The tote bay of a two-level robot is open at both sides; its two end walls still show frame posts, leads and circuit boards. Design the panel that covers one end wall.

Heights are from the floor, y from the robot's centre line. Two welded steel posts present flat faces at y = ±322, with M4 nuts at heights 530 and 770. They may stray by 1 or 2 mm sideways. The lower deck's side rail ends at 495, and the upper deck's underside is at 801.5. At both sides the outer skin's inner face is at y = ±388.5.

Guides keep the totes 34 mm away, so the panel carries only its own weight and the touch of a hand. It is put in before the upper deck. 240 a year.

With no load to carry, this is a flat cover, and light weight counts. It is 1 mm DC01, 774 x 305.5, about 1.9 kg; 1.5 mm would add nearly another kilogram. It is cut by laser and powder coated black, with no bends.

The edges come from the gaps around it: 0.5 over the lower rail, 0.5 under the upper deck and 1.5 to the skin at each side. This hides the wiring without a fitted joint.

Four M4 screws hold it to the posts. Their holes are slots, 8 wide and 5 high, so a post that stands 1 or 2 mm aside still lines up, and the panel keeps its height between the decks.

The part in CadQuery (millimetres):

```python
"""Liner, drawn lying flat: x is the brief's y, y is the height from the floor, and the back on z = 0 lies against the posts."""

import cadquery as cq

PANEL_SLOT = (8, 5)
SKIN_T = 1.5
POST_Y = 322
PANEL_SCREW_Z, LINER_T = (530, 770), 1
DECKS = (425, 880)  # height of the roller axes
DECK_HALF = 387
DECK_Z0 = -77
DECK_Z1 = 70
SIDES = (-1, 1)

LINER_Z0, LINER_Z1 = DECKS[0] + DECK_Z1 + 0.5, DECKS[1] + DECK_Z0 - SKIN_T - 0.5

liner = (
    cq.Workplane("XY")
    .moveTo(0, (LINER_Z0 + LINER_Z1) / 2)
    .rect(2 * DECK_HALF, LINER_Z1 - LINER_Z0)
    .extrude(LINER_T)
    .pushPoints([(s * POST_Y, z) for s in SIDES for z in PANEL_SCREW_Z])
    .slot2D(*PANEL_SLOT)
    .cutBlind(LINER_T)
)

result = liner
```
